Inside an SF6 breaker pole, 1200 A must pass from four swinging contact blades to a fixed terminal, and 36 kA for 3 s in a fault. Taking the middle of the terminal's 50 mm round face as datum, the blades' 8 mm hinge pin lies 40 mm above it and 15 mm in front; the blades are 6 mm thick with round ends of 12 mm radius, stand in two pairs with 8 mm between the blades of a pair, centred 12 mm either side of the middle, and swing 60° away from the wall. The terminal has M8 threads 17 mm left and right of its middle, and a flexible shunt with a 19 mm wide lug for an M6 screw joins on the same axis from the front. Springs press each blade on with over 300 N; 1,200 pieces a year.

One piece is to be terminal block and hinge at once, so that the current crosses no extra joint. It is sawn from copper ETP bar and milled; the hinge holes are reamed in line, and the part is silvered for its sliding and bolted contacts.

The block is 50 × 50 mm and 24 mm thick, covering the terminal's face. Two 9 mm holes match the terminal's threads, and an M6 thread between them takes the shunt.

Two tongues, each 8 mm thick and 24 mm deep, rise from the block, and each fills the gap of one blade pair. Both blades of a pair thus press on silvered copper. Together the tongues have 2 × 8 × 24 = 384 mm², or 3.1 A/mm². That is more than in the block, but the full current runs there for only 3 mm before it starts to enter the blades.

Those 3 mm also keep the blades' round ends clear of the block: 40 - 12 - 25 = 3.

CAD program (CadQuery, mm):

```python
"""Lower bar."""

import cadquery as cq

SIDES = (-1, 1)
M6 = 6
CLEAR = {3: 3.4, 4: 4.5, 5: 5.5, 6: 6.6, 8: 9, 10: 11, 12: 13.5, 16: 17.5}
TERMINALS = (210, 520)
TERMINAL_IN = 70
BLADE_HINGE = (55, 250)
TONGUE_X = (8, 16)
BAR_HALF = 25
BAR_SCREWS = 17
LOWER_BAR_T = 24
BAR_EDGE = 2
BLADE_PIN_D = 8

hinge = (BLADE_HINGE[0] - TERMINAL_IN, BLADE_HINGE[1] - TERMINALS[0])

part = (
    cq.Workplane("XY")
    .box(2 * BAR_HALF, LOWER_BAR_T, 2 * BAR_HALF)
    .translate((0, -LOWER_BAR_T / 2, 0))
    .edges("|Z")
    .fillet(BAR_EDGE)
)

for s in SIDES:
    tongue = (
        cq.Workplane("YZ", origin=(s * sum(TONGUE_X) / 2, 0, 0))
        .polyline([(0, BAR_HALF), (0, hinge[1] + 13), (-LOWER_BAR_T, hinge[1] + 13), (-LOWER_BAR_T, BAR_HALF)])
        .close()
        .extrude((TONGUE_X[1] - TONGUE_X[0]) / 2, both=True)
        .edges("|X and >Z and >Y")
        .fillet(4)
        .edges("|X and >Z and <Y")
        .fillet(8)
    )
    part = part.union(tongue)

result = (
    part.copyWorkplane(cq.Workplane("YZ", origin=(BAR_HALF, 0, 0)))
    .pushPoints([hinge])
    .hole(BLADE_PIN_D)
    .copyWorkplane(cq.Workplane("XZ", origin=(0, -LOWER_BAR_T, 0)))
    .pushPoints([(-BAR_SCREWS, 0), (BAR_SCREWS, 0)])
    .hole(CLEAR[8])
    .copyWorkplane(cq.Workplane("XZ", origin=(0, -LOWER_BAR_T, 0)))
    .pushPoints([(0, 0)])
    .hole(M6)
)
```
